We need the fixed journal for two pivots of a leg brace, one piece for both. Measure from the outer face of the first housing wall. The housing is 19 mm through, and both its walls are bored 10 mm. In the knee the walls run from 0 to 3.9 and from 15 to 19 mm; between them a lever swings on a plain bush, 10 mm bore, from 5.45 to 13.45 mm. The first wall has a recess 1 mm deep, 15.4 × 12.15 mm with R3.1 corners. An M6 × 1 screw enters from the 19 mm side. It is 9 mm long, its first 2 mm have no thread, and its head bears on that face. The journal must not turn when the screw is tightened. Worst load: 9.2 kN across the bush. It meets rain and sweat. 300 a year.

The bush needs a smooth, hard journal that resists rust, so this is 420 stainless, turned and tapped from bar, toughened and then ground to 9.96 mm. That leaves 0.04 mm of play in the 10 mm bores. A relief 0.5 mm wide behind the flange lets the grinding wheel run out.

The flange is 14 mm across and 1 mm thick, so it lies flush in the recess. Two flats, 12 mm apart, bear on the recess's sides and stop the nut turning with the screw. The thread runs right through, and a small lead-in at the far end starts the screw.

Two sections share the shear: 9,200 / (2 × 49.6) = 93 MPa. The first wall bears only behind its recess, from 1 to 3.9 mm. Between the middles of the two bores, 14.55 mm apart, bending gives about 24,300 / 84 = 289 MPa, well under the toughened steel's yield. The length is 19 mm, flush with the housing.

The model, in CadQuery:

```python
"""Bearing nut."""

import cadquery as cq

EDGE = 0.3  # lead-in and broken edges
PIVOT_D = 10
RUN_FIT = 0.04
SIDE_PLAY = 0.05
WASHER_T = 0.5
NUT_FLANGE = (14, 12, 3.1)
NUT_FLANGE_T = 1
NUT_THREAD = 6
NUT_RELIEF = (0.2, 0.5)
BACK_T = 3.9
HEAD_T = 10
PLATE_T = 4
HEAD_Z = BACK_T + WASHER_T + SIDE_PLAY
SEAT_Z = HEAD_Z + HEAD_T + SIDE_PLAY + WASHER_T
PIVOT_L = SEAT_Z + PLATE_T


def nut_profile(diameter, flange, length):
    """A bearing nut's outside, from its flange at z = 0: a relief for the wheel, then the journal."""
    journal, (deep, wide) = (diameter - RUN_FIT) / 2, NUT_RELIEF
    return [
        (flange / 2, 0),
        (flange / 2, NUT_FLANGE_T),
        (journal - deep, NUT_FLANGE_T),
        (journal - deep, NUT_FLANGE_T + wide),
        (journal, NUT_FLANGE_T + wide),
        (journal, length - EDGE),
        (journal - EDGE, length),
    ]


def bearing_nut(diameter, flange, length, thread, mouth):
    """Two flats on its flange keep it from turning with the screw."""
    bore = [
        (mouth / 2, length),
        (thread / 2, length - (mouth - thread) / 2),
        (thread / 2, 0),
    ]
    flats = cq.Workplane("XY").box(2 * flange[0], flange[1], length, centered=(True, True, False))
    return (
        cq.Workplane("XZ")
        .polyline(nut_profile(diameter, flange[0], length) + bore)
        .close()
        .revolve(360, (0, 0, 0), (0, 1, 0))
        .intersect(flats)
    )


result = bearing_nut(PIVOT_D, NUT_FLANGE, PIVOT_L, NUT_THREAD, NUT_THREAD + 2 * EDGE)
```
